We lift a chamber lid by 100 mm on two vertical rods, 20 mm thick and 100 mm apart. The carriage runs on them and carries the lid's bracket. Datum: midway between the rods, at the carriage's underside.

- Each rod takes two ball bushings, 32 mm outside and 42 mm long, good for about 1.4 kN at rest. They need grease from outside. A drilled ring between the two, 19.8 mm long, keeps them apart and lets the grease in.
- The bracket bolts to a face 26 mm in front of the rods: four M8 at x = ±24 mm, heights 18 and 94 mm, and two 6 mm dowels at x = ±24 mm, height 56 mm.
- An air cylinder pushes up in the middle with 690 N, through an M12 rod end with a 24 mm washer on each side of the carriage's metal.
- A sensor's target, an M8 screw, goes into the underside at x = −71, y = −14 mm.

The lid, 195 N at 246 mm in front of the rods, and a leaning user, 150 N at 422 mm, give a forward moment of 111 N m. Room: 122 mm in height, 30 mm behind the rods. Twenty a year.

The forward moment loads the bushings, and their spacing sets how much. In a block 112 mm high their centres are 62 mm apart: 111 N m / 61.8 mm / 2 = 898 N each. End to end, at 42 mm, they would take 1.3 kN, close to their limit.

Both 32 mm seats run right through and are bored in one set-up, because rods and bushings jam if the bores aren't parallel. Circlips in grooves near the ends and the ring in the middle hold the bushings. An M6 hole from each side leads grease in between them.

The block is 160 mm wide and 52 mm deep, which leaves 10 mm of metal in front of and behind each seat. The cylinder's rod passes a 7 mm floor, and its nut sits in a 28 mm well, so the push acts midway between the rods and doesn't skew the carriage.

6061 keeps the moving weight low. At this number the carriage is milled from a solid block, then anodised.

CAD program (FreeCAD, mm):

```python
"""Carriage."""

import FreeCAD as App
import Part
from FreeCAD import Vector

ZERO = Vector(0, 0, 0)
RIGHT, BACK, UP = Vector(1, 0, 0), Vector(0, 1, 0), Vector(0, 0, 1)
DOWN = Vector(0, 0, -1)

PRESS = 0.02
LEAD_IN = 0.5
GUIDES = [RIGHT * x for x in (-50, 50)]
BUSHING_D = 32
BUSHING_SUNK = 4
CIRCLIP_GROOVE = (33.7, 1.3)
CARRIAGE_W, CARRIAGE_T, CARRIAGE_H, ROD_HOLE, ROD_WELL, ROD_FLOOR = 160, 52, 112, 13.5, 28, 7
CARRIAGE_BOLTS = [Vector(x, 0, CARRIAGE_H / 2 + z) for x in (-24, 24) for z in (-38, 38)]
DOWELS, DOWEL_D = [Vector(x, 0, CARRIAGE_H / 2) for x in (-24, 24)], 6
LID_SENSOR = Vector(-71, -14, 0)


def bore(shape, d, depth, point=ZERO, way=UP):
    return shape.cut(Part.makeCylinder(d / 2, depth, point, way))


sunk, (groove, width), face = BUSHING_SUNK, CIRCLIP_GROOVE, BACK * (-CARRIAGE_T / 2)
carriage = Part.makeBox(CARRIAGE_W, CARRIAGE_T, CARRIAGE_H, Vector(-CARRIAGE_W / 2, -CARRIAGE_T / 2, 0))

for guide in GUIDES:
    carriage = bore(carriage, BUSHING_D, CARRIAGE_H, guide)
    for end, way in ((guide, UP), (guide + UP * CARRIAGE_H, DOWN)):
        lead_in = Part.makeCone(BUSHING_D / 2 + LEAD_IN, BUSHING_D / 2, LEAD_IN, end, way)
        carriage = carriage.cut(lead_in)
        carriage = bore(carriage, groove, width, end + way * (sunk - width), way)
    outward = Vector(guide).normalize()
    carriage = bore(carriage, 6, CARRIAGE_W, guide + UP * (CARRIAGE_H / 2), outward)

carriage = bore(carriage, ROD_HOLE, ROD_FLOOR)
carriage = bore(carriage, 8, 18, LID_SENSOR)
carriage = bore(carriage, ROD_WELL, CARRIAGE_H, UP * ROD_FLOOR)
for point in CARRIAGE_BOLTS:
    carriage = bore(carriage, 8, 17, point + face, BACK)
for point in DOWELS:
    carriage = bore(carriage, DOWEL_D - PRESS, 12, point + face, BACK)

result = carriage
Part.show(result)
```
